Two a year, one for each side of a four-wheeled rover. The plate is the outer half of a rocker frame, 70 mm from its inner partner. Datum: x fore and aft from the pivot, y up from the ground.

- Pivot hub at (0, 425): face 62 mm across, four M4 threads on a 54.5 mm circle at 45°. Flush in it sits a bearing, 25 × 47 mm, which the plate must keep in. An axle end with its circlip, 33 mm across, and cables pass through.
- M6 bolts at (±50, 574), (±62, 520), (±165, 388) and (±130, 330) hold blocks, sleeves and struts.
- A 14 mm stud with an M6 thread butts on the inner face at (0, 330). It brings 630 N fore and aft.
- Wheels stand at x = ±425. A knock of 300 N sideways at one of them bends the frame.
- Strut ends bear on the outer face.
- Sand and stones; low mass matters.

All the fixings lie in one plane, so a flat plate will do, and a laser cuts any lattice at two a year. I take 4 mm 6061-T6 and break the edges, which hands can touch.

The bars follow the lines between the bolts. Most are 10 mm wide. The sideways knock bends the plate out of its plane and is worst near the hub, so the bars from the pivot toward the lower bolts are 28 mm wide, then 15 mm where they branch. I estimate 145 MPa there against a yield of about 276, still to be tested.

Each M6 hole is 6.6 mm in a 22 mm eye, and the stud's eye is 24 mm. Round the pivot the ring is 68 mm outside. Its 42 mm opening passes the axle end and the cables, but is smaller than the 47 mm bearing, so the plate itself holds the bearing in. The outline is symmetrical fore and aft, so one drawing serves both sides.

The model, in CadQuery:

```python
"""Outer rocker plate."""

import math
import cadquery as cq

PIVOT_Z = 425
PLATE_T = 4
PLATE_BAR, KNEE_BAR, HUB_BAR = 10, 15, 28  # 300 N sideways at one wheel bends them to 145 MPa
ROCKER_HUB_D = 62
ROCKER_PCD = 54.5
TOP_BOLT, STRUT_BOLT, NODE_BOLT, TIE_BOLT, KNEE = (50, 574), (165, 388), (130, 330), (62, 520), (78, 408)
LINK_Z = NODE_BOLT[1]
CLEAR = {3: 3.4, 4: 4.5, 5: 5.5, 6: 6.6}


def bar(a, b, width):
    """Round-ended bar of a lattice."""
    return (
        cq.Workplane("XY")
        .center((a[0] + b[0]) / 2, (a[1] + b[1]) / 2)
        .slot2D(math.dist(a, b) + width, width, math.degrees(math.atan2(b[1] - a[1], b[0] - a[0])))
        .extrude(PLATE_T)
    )


def discs(spots, d):
    return cq.Workplane("XY").pushPoints(spots).circle(d / 2).extrude(PLATE_T)


def both(spot):
    return [(-spot[0], spot[1]), spot]


stud_hole = CLEAR[6]

pivot, foot = (0, PIVOT_Z), (0, LINK_Z)
halves = {
    PLATE_BAR: [(TOP_BOLT, TIE_BOLT), (TIE_BOLT, KNEE), (STRUT_BOLT, NODE_BOLT), (NODE_BOLT, foot), (pivot, TIE_BOLT)],
    KNEE_BAR: [(KNEE, STRUT_BOLT), (KNEE, NODE_BOLT)],
    HUB_BAR: [(pivot, KNEE)],
}
bolts = [p for spot in (TOP_BOLT, STRUT_BOLT, NODE_BOLT, TIE_BOLT) for p in both(spot)]

plate = discs([pivot], ROCKER_HUB_D + 6)
for wide, half in halves.items():
    for a, b in half:
        plate = plate.union(bar(a, b, wide)).union(bar((-a[0], a[1]), (-b[0], b[1]), wide))
for a, b in [both(TOP_BOLT), both(TIE_BOLT), (pivot, foot)]:
    plate = plate.union(bar(a, b, PLATE_BAR))
plate = plate.union(discs(bolts, 22)).union(discs([foot], 24))

rocker_holes = (
    cq.Workplane("XY")
    .center(*pivot)
    .polarArray(ROCKER_PCD / 2, 45, 360, 4)
    .circle(CLEAR[4] / 2)
    .extrude(PLATE_T)
)
plate = (
    plate.cut(discs([pivot], 42))
    .cut(discs(bolts, CLEAR[6]))
    .cut(discs([foot], stud_hole))
    .cut(rocker_holes)
)

result = plate
```
